- Third reduction gear of a micro servo; it takes drive from one gear and passes it to the output.
- Turns freely on a fixed 1.2 mm steel pin, greased.
- Datum: pin axis; z 0 on the end face of the gear below. A cover limits it at z 4.4.
- Driven by: 10 teeth, module 0.25, 20°, shifted +0.45, usable from z -0.3 to 1.4.
- Drives: 31 teeth, module 0.3, 20°, shifted -0.35, z 1.65 to 4.15.
- Both lie on one axis, 6.0 mm away at +90°.
- Side walls are 10.1 mm apart.
- At stall the output teeth push back with 62 N; input torque is 0.094 N m.
- The maker cuts no teeth finer than module 0.3.
- 30,000 a year.

The centres settle both tooth counts: 2 x 6.0/0.25 - 10 = 38 for the wheel, and 2 x 6.0/0.3 - 31 = 9 for the pinion. The wheel's shift of -0.45 keeps it to 9.78 mm, clear of the walls; the pinion's +0.35 thickens its teeth.

Module 0.25 is too fine to cut here. Wheel and pinion are therefore metal injection moulded as one piece in 42CrMo4, which also removes a joint between them, then hardened for the 62 N tooth load.

The wheel's face is 1.2 mm, for about 0.094/0.00475 = 20 N. The pinion runs on to an overall length of 4.3 mm, which leaves 0.1 mm of end play in the 4.4 mm space. Its last 0.2 mm is chamfered, above the output's teeth, to lead that gear in.

The bore is reamed to 1.22 mm. About 0.5 mm of metal remains between it and the pinion's roots.

The part in CadQuery (millimetres):

```python
"""Gear C."""

import math
import cadquery as cq


class Teeth:
    def __init__(self, module, count, shift, addendum, thinned):
        self.module = module
        self.count = count
        self.shift = shift
        self.addendum = addendum
        self.thinned = thinned


UPPER_SEAM = 18.5
DECK_TOP = UPPER_SEAM - 0.7  # a shallow tray for the gears and their grease
MOUTH = 0.3
PRESSURE_ANGLE, SHIFT, LAST_SHIFT = 20, 0.45, 0.35
WHEEL_C = Teeth(0.25, 38, -SHIFT, 1, 0.02)
PINION_C = Teeth(0.3, 9, LAST_SHIFT, 0.95, 0.01)
FACE_A, FACE_B, FACE_C, FACE_OUT = 0.6, 0.8, 1.2, 2.5
END_PLAY = 0.05
GAP_AB, GAP_BC, GAP_C_OUT = 0.5, 0.35, 0.4  # between the wheels: 0.2 is left with all end play against them
RUNNING_FIT = 0.02
GEAR_MOUTH = 0.2
BOSS_H = 0.1
A_Z = DECK_TOP + BOSS_H + END_PLAY
B_Z = A_Z + FACE_A + GAP_AB
C_Z = B_Z + FACE_B + GAP_BC
OUT_Z = C_Z + FACE_C + GAP_C_OUT
OUT_TOP = OUT_Z + FACE_OUT
C_TOP = OUT_TOP + GEAR_MOUTH
PIN_D = 1.2
PIN_BORE = PIN_D + RUNNING_FIT


def polar(radius, degrees):
    angle = math.radians(degrees)
    return cq.Vector(radius * math.cos(angle), radius * math.sin(angle), 0)


def mouth(bore, size=MOUTH):
    """The cone that leads a shaft into a bore from below."""
    return cq.Workplane(obj=cq.Solid.makeCone(bore / 2 + size, bore / 2 - size, 2 * size))


def tip_radius(teeth):
    return teeth.module * (teeth.count / 2 + teeth.shift + teeth.addendum)


def gear_outline(teeth, tooth_at=None, gap_at=None):
    """An involute gear with a tooth, or a gap, centred on the given angle. One arc, tangent to both flanks, is the root of each gap."""
    alpha, pitch = math.radians(PRESSURE_ANGLE), 360 / teeth.count
    base, tip = teeth.module * teeth.count / 2 * math.cos(alpha), tip_radius(teeth)
    foot = max(base, teeth.module * (teeth.count / 2 + teeth.shift - 0.85))
    thickness = math.pi / 2 + 2 * teeth.shift * math.tan(alpha) - teeth.thinned / teeth.module

    def lean(radius):
        return math.acos(min(1, base / radius))

    def half(radius):
        return math.degrees(thickness / teeth.count + math.tan(alpha) - alpha - math.tan(lean(radius)) + lean(radius))

    flank = [foot + (tip - foot) * share for share in (0, 0.15, 0.4, 0.7, 1)]
    first = tooth_at if gap_at is None else gap_at + pitch / 2
    edges = []
    for k in range(teeth.count):
        at = first + k * pitch
        edges += [
            cq.Edge.makeSpline([polar(r, at - half(r)) for r in flank]),
            cq.Edge.makeThreePointArc(polar(tip, at - half(tip)), polar(tip, at), polar(tip, at + half(tip))),
            cq.Edge.makeSpline([polar(r, at + half(r)) for r in reversed(flank)]),
            cq.Edge.makeTangentArc(polar(foot, at + half(foot)),
                                   polar(-1, at + half(foot) - math.degrees(lean(foot))),
                                   polar(foot, at + pitch - half(foot))),
        ]
    return cq.Workplane("XY").newObject([cq.Wire.assembleEdges(edges)]).toPending()


wheel = WHEEL_C
face = FACE_C
pinion = PINION_C
height = C_TOP - C_Z
bore = PIN_BORE
wheel_meets = 90
pinion_meets = 90

ring = pinion.module * (pinion.count / 2 + pinion.shift - 1.4)
tip_cone = cq.Workplane(
    obj=cq.Solid.makeCone(ring + (tip_radius(pinion) - ring) * height / GEAR_MOUTH, ring, height)
)

gear = (
    gear_outline(pinion, tooth_at=pinion_meets).extrude(height)
    .intersect(tip_cone)
    .union(gear_outline(wheel, gap_at=wheel_meets).extrude(face))
    .cut(cq.Workplane("XY").circle(bore / 2).extrude(height))
    .cut(mouth(bore, GEAR_MOUTH))
)

result = gear
```
